The user of a small warehouse robot steers it by hand with a tiller. Design the long member between its hinged foot and its control head.

- Datum: the lower end, z along the foot. The foot is a 20 mm square bar that reaches 77 mm inside; M6 screws cross it sideways at z 18 and 55. A groove in its rear face, 6 mm wide and 4.5 mm deep, lets the cable past.
- The upper end must arrive about 330 mm to the rear and 655 mm up, sloping 60° rearward from z. A sheet-metal head and a loop handle are welded to its last 110 mm, which must be straight.
- A hood stands behind it. At full lock its skin comes as near as 18 mm to the foot's axis at z 45, leans away above, and rounds over below z 440.
- A 4 mm cable runs inside from end to end.
- Hands push or pull with 200 N in any direction.
- It is knocked often, indoors. 300 a year.

Hollow for the cable, flat-sided for the welds and the foot: that points to square tube, 25 × 25 × 2 mm in S235, bent cold and powder coated. The 21 mm inside slips over the 20 mm foot with half a millimetre on each side.

In the plane of the bends, a pull at the far end of the handle does most when it is square to the line from the top of the foot, about 700 mm long: 200 N × 700 mm = 140 N m. On a section modulus of about 1,230 mm³, with rounded corners, that is 114 MPa. A sideways pull acts 600 mm above the foot and gives 120 N m.

The worst pull slants between the two and loads a corner of the tube: √(140² + 120²) = 184 N m. The rounded corner lies 11.6 mm from both middle lines, where a flat side lies at 12.5 mm, so that is 184,000 / 1,230 × 11.6 / 12.5 = 139 MPa. The handle also stands 360 mm behind the foot, so the pull's sideways part of 130 N twists the tube with 47 N m, or 22 MPa of shear. Together they come to √(139² + 3 × 22²) = 144 MPa, about 60% of the yield strength of 235 MPa. The tube yields at some 325 N, which leaves room for knocks.

The first 180 mm run straight, past the foot and up along the hood. A wide bend of 41° at 530 mm radius then follows the hood's rounded top, and a tighter one of 19° at 200 mm completes the 60°. Both lie in one plane, so the tube needn't be turned in the bender.

The last 174 mm are straight, for head and handle. Two 6.6 mm holes go through both side walls; these lie near the neutral line of fore-and-aft bending.

The part in CadQuery (millimetres):

```python
"""Tiller tube."""

import math

import cadquery as cq

CLEAR = {3: 3.4, 4: 4.5, 5: 5.5, 6: 6.6, 8: 9, 10: 11, 12: 13.5}  # ISO 273 clearance holes
TUBE, TUBE_WALL, TUBE_START = 25, 2, 58
TUBE_BOLTS = (76, 113)
TILLER_PATH = (("FEED", 180), ("BEND", 41, 530), ("BEND", 19, 200), ("FEED", 174))


def bent_path(moves):
    """The centre line of bent stock that starts along z and bends toward x."""
    path, x, z, lean = cq.Workplane("XZ"), 0, 0, 0
    for move, amount, *radius in moves:
        if move == "FEED":
            x += amount * math.sin(lean)
            z += amount * math.cos(lean)
            path = path.lineTo(x, z)
        else:
            r, turn = radius[0], math.radians(amount)
            cx, cz = x + r * math.cos(lean), z - r * math.sin(lean)
            middle, last = ((cx - r * math.cos(a), cz + r * math.sin(a)) for a in (lean + turn / 2, lean + turn))
            path = path.threePointArc(middle, last)
            (x, z), lean = last, lean + turn
    return path.wire()


def bent_bar(side, corner):
    """A square bar with rounded corners along the tiller's centre line."""
    flat = side - 2 * corner
    return cq.Workplane("XY").rect(flat, flat).offset2D(corner).sweep(bent_path(TILLER_PATH))


tube = bent_bar(TUBE, TUBE_WALL + 1).cut(bent_bar(TUBE - 2 * TUBE_WALL, 1))

bolt_holes = (
    cq.Workplane("XZ")
    .pushPoints([(0, z - TUBE_START) for z in TUBE_BOLTS])
    .circle(CLEAR[6] / 2)
    .extrude(TUBE / 2, both=True)
)

result = tube.cut(bolt_holes)
```
